An 85 g battery slides into a drone from the tail and is held by a sprung latch on each side, 200,000 latches a year. Measure x from the pack's centreline and y aft from the latch spring's axis. The pack's side wall has its inner face at x 16.8. A window in it, 8.5 mm high, starts at y -7.5 and runs aft to the end cap, whose wall begins at x 16.0 and y 2.6. The latch slides in a channel of that cap, which narrows from 8.5 mm high at y -7.5 to 8.32 at y 3.8.

The spring, 2.6 mm in diameter, pushes outward with 3.2 N from a seat at x 11.9 and is 5.1 mm long. Inward travel is 1.4 mm. In the aircraft, a fixed rib stands from y -4.2 to -1.7 with its inner face at x 18.3; behind it a notch opens through the outer wall, at about x 20.5. The latch must snap in by itself as the pack slides forward, release by thumb and finger, and stay in the pack when that is out. A 12 g knock puts 5 N on each.

Barb, button and spring seat can be one rigid slider, so there is no flexing arm to tire. It is moulded in flame-retardant PC-ABS, as it sits beside lithium cells.

The barb reaches x 19.1, about 0.8 mm past the rib's inner face. Its front is a ramp of about 32°, so pushing the pack in presses the latch back; its rear face is nearly square, so pulling doesn't. Over 0.8 x 8.1 mm, 5 N is less than 1 MPa. The full 1.4 mm of travel clears the rib by about 0.6.

Behind the barb a waist at x 18.1 passes inside the rib, and the button then stands out to x 23.0, about 2.5 mm proud of the aircraft's side. A tab at each end is caught behind the pack's walls, so the spring can't push the latch out.

The spring sits in a blind pocket 3.65 mm deep, right under the button, so the finger doesn't tilt the slider. The shape is symmetrical about its mid-height; turned over, the same latch serves the other side.

The latch is 8.1 mm high, which leaves 0.1 above and below at its rear end, where the cap's channel is tightest. At 8.3 mm it would have about 0.03 mm of play in all there, less than the two mouldings vary by, and could jam.

Left solid, it would be up to 5.7 mm through at the barb, where PC-ABS should stay under about 4 or it sinks and holds voids. So it is cored from its inner face, from y -6.1 to -2.8, 5.6 mm high and 3.2 deep. The walls round that core are 1.2 to 2.7 mm, and the thickest part left is the button, at 3.8.

CAD program (CadQuery, mm):

```python
"""Battery latch. The left one as it stands, z = 0 at its middle; turned over, it is the right one. Its barb has a ramp, and hooks ahead of the frame's rib;
a tab at each end keeps it in the pack. x counts from the pack's centreline; y counts aft from the aircraft's origin, so the spring's axis is at y 64.6."""

import math
import cadquery as cq

DRAFT = 0.6
WALL_END = 67.0
PACK_HALF = 17.9
PACK_Y = (-6.5, WALL_END + 0.2)
PACK_WALL = 1.0
PACK_TAPER = 0.5
LATCH_Z = (29.2, 37.5)
LATCH_Y = (57.2, 67.1)
CATCH_Y = 60.2
CATCH_X = 18.3
BUTTON_X = 23.0
LATCH_IN, LATCH_TAB, LATCH_SEATS, LATCH_SPRING_Y, LATCH_ROUND = 13.35, (15.85, 68.4), (11.9, 17.0), 64.6, 0.7
LATCH_PLAY = 0.1  # taken off above and below, so that the latch can't jam where the cap's channel narrows
LATCH_CORE = (58.5, 61.8, 5.6, 3.2)  # y from and to, height, depth: it keeps the walls at the barb thin enough to mould
LATCH_SPRING = dict(wire=0.35, outer=2.6, active_coils=6, free_length=6.8)  # under the button: 3.2 N, and 5.9 N pressed


def taper(y):
    """By how much each face of the battery has drawn in at y."""
    return (PACK_Y[1] - y) * math.tan(math.radians(PACK_TAPER))


(y0, y1), half, waist = LATCH_Y, (LATCH_Z[1] - LATCH_Z[0]) / 2 - LATCH_PLAY, CATCH_X - 0.2
core0, core1, high, deep = LATCH_CORE
wall = PACK_HALF - PACK_WALL - taper(y0)
plan = [(LATCH_IN, y0 - 1.35), (wall - 0.01, y0 - 1.3), (wall - 0.01, y0 + 0.03), (waist - 0.2, y0 + 0.05), (CATCH_X + 0.8, CATCH_Y - 1), (CATCH_X + 0.8, CATCH_Y - 0.15), (waist, CATCH_Y - 0.1),
        (waist, CATCH_Y + 3), (BUTTON_X, CATCH_Y + 3.1), (BUTTON_X - 0.3, y1 - 0.1), (LATCH_TAB[0], y1 - 0.03), (LATCH_TAB[0], LATCH_TAB[1] - 0.05), (LATCH_IN, LATCH_TAB[1])]

body = (
    cq.Workplane("XY")
    .polyline(plan).close()
    .extrude(half, both=True)
    .edges("|Z").edges(cq.selectors.NearestToPointSelector((BUTTON_X, CATCH_Y + 3.1, 0))).fillet(0.6)
    .edges("|Z").edges(cq.selectors.NearestToPointSelector((BUTTON_X - 0.3, y1 - 0.1, 0))).fillet(1.2)
)
section = (
    cq.Workplane("XZ", origin=(0, y1 + 2, 0))
    .polyline([(LATCH_IN, -half), (24, 0.1 - half), (24, half - 0.1), (LATCH_IN, half)]).close()
    .extrude(y1 - y0 + 5)
    .edges("|Y").edges("<X").fillet(LATCH_ROUND)
)
spring_seat = (
    cq.Workplane("YZ", origin=(LATCH_IN - 1, LATCH_SPRING_Y, 0))
    .circle((LATCH_SPRING["outer"] + 0.35) / 2)
    .extrude(LATCH_SEATS[1] - LATCH_IN + 1, taper=DRAFT)
)
core = (
    cq.Workplane("YZ", origin=(LATCH_IN - 1, (core0 + core1) / 2, 0))
    .placeSketch(cq.Sketch().rect(core1 - core0, high).vertices().fillet(0.5))
    .extrude(deep + 1, taper=DRAFT)
)

result = body.intersect(section).cut(spring_seat).cut(core)
```
